The roof of an indoor delivery robot covers the electronics on a top plate and carries a 1.5 kg screen head. Measure from the plate's upper face over the drive axle's middle, doors ahead. The cabinet below is 474 mm wide, from 235 mm ahead to 245 behind. The plate's keyholes hold 5 mm studs with 9 mm heads after a 10 mm forward slide, at 185 mm either side, 198 ahead, and 208 either side, 40 behind; two 5.5 mm holes lie 194 either side, 202 behind. The head needs a level seat 53 mm up, screws 40 mm either side, 151 ahead, and a 22 mm lead hole 88 left as one looks ahead, 145 ahead. An M12 antenna stands 176 behind. A sensor housing screws to the front face 36 either side, 9.5 up; its depth camera's lead enters through a 10 mm hole midway between the screws. Lamps shine out 151 either side, 112 behind. Cables loop 66 mm high. Shocks: 44 N from the head. 1,000 a year.

One shell has to hide the cable loops, seat the head and come off easily. I mould it in ABS with a 3 mm wall. It rises in a shallow crown to a hump 79 mm above the plate, which clears the loops; the hump's front is cut down to the head's level seat.

Bosses 9 mm thick stand on the plate and take M4 inserts: four for the studs, two for screws from below at the rear. The roof drops on, slides 10 mm forward and is locked by two screws.

While it slides, the front and side bosses would drop into the keyholes. Thin skids, 22 mm across, bridge the 11 mm openings.

The holes in the front face need a slide in the mould; all others run in its opening direction. The plastic enters on top, where the antenna covers the mark.

CAD program (build123d, mm):

```python
"""Roof. z = 0 is the floor and the plate's upper face is z = 874; ahead is -y, and left as one looks ahead is +x."""

from functools import cache
from math import atan2, cos, radians, tan
from build123d import *

SIDES = (1, -1)
WALL = 3
DRAFT = 1
CORE_DRAFT = 0.6
CORNER_R = 1.5
SMALL_CORNER_R = 1
BOSS_D, PILOT_D = 7, 2.8  # for 3.5 mm thread-forming screws
PEG_D = 9
INSERT_HOLE = 5.05
CLEAR = {3: 3.4, 4: 4.5, 6: 6.6}
BASE_REAR = 245
BASE_R = 95
CAB_W, CAB_FRONT, CAB_R = 237, -235, 56
ROOF_Z = 872
CROWN = [(880, 243, -264, 248, 60, 92), (918, 198, -206, 228, 60, 120), (922, 160, -196, 221, 40, 100), (953, 125, -161, 205, 25, 70)]
PLINTH_Z, RAMP_FOOT, RAMP_TOP = 927, -105, -58
STRIPE_LAMP = (151, 112)
ANTENNA_Y = 176
ROOF_STUDS = [(s * x, y) for s in SIDES for x, y in ((185, -198), (208, 40))]  # hook into keyholes of the top plate
ROOF_SCREWS = [(s * 194, 202) for s in SIDES]
SKID_W = 22
HEAD_FOOT_SCREWS, HEAD_LEAD = [(s * 40, -151) for s in SIDES], (88, -145)
POD_Z = 883.5
POD_SCREW_X = 36
TOP_T = 2
UP = (0, 0, 1)
DOWN = (0, 0, -1)


def level(z):
    return Plane.XY.offset(z)


def side_plane(x):
    return Plane.YZ.offset(x)


def front_plane(y):
    return Plane.XZ.offset(-y)


def slope(angle):
    return tan(radians(angle))


def oblong(u0, u1, v0, v1, r=0):
    return [(u0, v0, r), (u1, v0, r), (u1, v1, r), (u0, v1, r)]


def symmetric(right_half):
    return [*right_half, *[(-u, v, r) for u, v, r in reversed(right_half)]]


def plan(half_width, front, rear, front_r, rear_r):
    return symmetric([(half_width, front, front_r), (half_width, rear, rear_r)])


def outline(corners, inset=0):
    """The face inside rounded corners, with every side moved in by inset."""
    points, runs = [Vector(u, v) for u, v, _ in corners], []
    for k, point in enumerate(points):
        come, go = (point - points[k - 1]).normalized(), (points[(k + 1) % len(points)] - point).normalized()
        turn = atan2(come.cross(go).Z, come.dot(go))
        point = point + Vector(UP).cross(come + go) * (inset / (1 + come.dot(go)))
        r = corners[k][2] and max(corners[k][2] - (inset if turn > 0 else -inset), 0.5)
        leg = r * abs(tan(turn / 2))
        runs.append((point - come * leg, point + (go - come).normalized() * r * (1 / cos(turn / 2) - 1), point + go * leg, r))
    edges = []
    for k, (start, middle, end, r) in enumerate(runs):
        if (start - runs[k - 1][2]).length > 1e-5:
            edges.append(Edge.make_line(runs[k - 1][2], start))
        if r:
            edges.append(Edge.make_three_point_arc(start, middle, end))
    return Face(Wire(edges))


def pad(corners, plane, depth, draft=0, inset=0):
    """An outline extruded from a plane; with draft it narrows on its way."""
    with BuildPart() as part:
        if draft:
            loft([plane * outline(corners, inset), plane.offset(depth) * outline(corners, inset + abs(depth) * slope(draft))], ruled=True)
        else:
            extrude(plane * outline(corners, inset), depth, dir=plane.z_dir)
    return part.part


def pins(plane, places, d, depth, draft=0):
    """Round bosses or holes from a plane; with draft they widen on their way."""
    way, far = plane.z_dir * (1 if depth > 0 else -1), d / 2 + abs(depth) * slope(draft)
    seats = [Plane(plane.from_local_coords(place), z_dir=way) for place in places]
    return [Solid.make_cone(d / 2, far, abs(depth), seat) if draft else Solid.make_cylinder(d / 2, abs(depth), seat) for seat in seats]


def drill(plane, places, d, depth):
    add(pins(plane, places, d, depth), mode=Mode.SUBTRACT)


def bosses(plane, places, depth, within, room, d=BOSS_D, bore=PILOT_D):
    """Cored bosses from their tips on a plane to the wall."""
    with BuildPart() as cores:
        add(pins(plane, places, bore, depth, -CORE_DRAFT))
        add(room, mode=Mode.INTERSECT)
    with BuildPart() as part:
        add(pins(plane, places, d, depth, DRAFT))
        add(within, mode=Mode.INTERSECT)
        add(cores.part, mode=Mode.SUBTRACT)
    return part.part


def rim_at(part, z):
    return [edge for edge in part.edges() if abs(edge.start_point().Z - z) + abs(edge.end_point().Z - z) < 0.01]


def creases(part, angle=20):
    """The edges at which two faces meet at more than this angle."""
    sides = {}
    for face in part.faces():
        for edge in face.edges():
            sides.setdefault(edge, []).append(face.normal_at(edge @ 0.5))
    return [edge for edge, normals in sides.items() if normals[0].get_angle(normals[-1]) > angle]


def inside_corners(part):
    """The creases at which each face looks toward the other."""
    def hollow(edge):
        one, other = [face.normal_at(edge @ 0.5) for face in faces if edge in faces[face]]
        return part.part.is_inside(edge @ 0.5 + (one - other).normalized() * 0.2)

    faces = {face: set(face.edges()) for face in part.faces()}
    return ShapeList(edge for edge in creases(part) if hollow(edge))


CAB_PLAN = plan(CAB_W, CAB_FRONT, BASE_REAR, CAB_R, BASE_R)


def crown(rows, inset):
    with BuildPart() as part:
        loft([level(z - inset) * outline(plan(*sizes), inset / 2) for z, *sizes in rows], ruled=True)
    return part.part


@cache
def roof_body(inset):
    top = CROWN[-1][0]
    seat = [(-300, PLINTH_Z, 0), (RAMP_FOOT, PLINTH_Z, 20), (2 * RAMP_TOP - RAMP_FOOT, 2 * top - PLINTH_Z, 0), (-300, 2 * top - PLINTH_Z, 0)]
    with BuildPart() as part:
        add(crown(CROWN, inset))
        fillet(rim_at(part, top - inset), 16 - inset)
        fillet(rim_at(part, CROWN[1][0] - inset), 14 - inset)
        extrude(part.faces().sort_by(Axis.Z)[0], 30, dir=DOWN)
        add(pad(CAB_PLAN, level(ROOF_Z - 4 * inset), 120, DRAFT, inset * (1 - 4 * slope(DRAFT))), mode=Mode.INTERSECT)
        add(pad(seat, side_plane(-200), 400, inset=-inset), mode=Mode.SUBTRACT)
        if inset == WALL:
            fillet([edge for edge in creases(part) if edge.center().Z > ROOF_Z], CORNER_R)
    return part.part


def stripe_lamp_holes():
    return pins(level(PLINTH_Z - 4), [(s * STRIPE_LAMP[0], STRIPE_LAMP[1]) for s in SIDES], 6, 20, 3)


within, room = roof_body(WALL / 2), roof_body(WALL)
with BuildPart() as part:
    add(roof_body(0) - room)
    add(bosses(level(ROOF_Z + TOP_T), ROOF_STUDS + ROOF_SCREWS, 60, within, room, PEG_D, INSERT_HOLE))
    fillet([edge for edge in inside_corners(part) if edge.length > 3 * PEG_D], SMALL_CORNER_R)  # roots of the bosses and of the hump
    for x, y in ROOF_STUDS:  # skids bridge the keyholes while the roof slides home
        for s in SIDES:
            add(pad(oblong(*sorted((x + s * (PEG_D / 2 - 1), x + s * SKID_W / 2)), y - 0.7, y + 0.7), level(ROOF_Z + TOP_T), 60, -CORE_DRAFT) & within)
    drill(level(PLINTH_Z), HEAD_FOOT_SCREWS, CLEAR[4], -WALL)
    drill(level(PLINTH_Z), [HEAD_LEAD], 22, -WALL)
    drill(level(CROWN[-1][0]), [(0, ANTENNA_Y)], 12.5, -WALL)
    drill(front_plane(CAB_FRONT), [(s * POD_SCREW_X, POD_Z) for s in SIDES], 3.9, -5)
    drill(front_plane(CAB_FRONT), [(0, POD_Z)], 10, -5)  # lead of the depth camera
    add(stripe_lamp_holes(), mode=Mode.SUBTRACT)

result = part.part
```
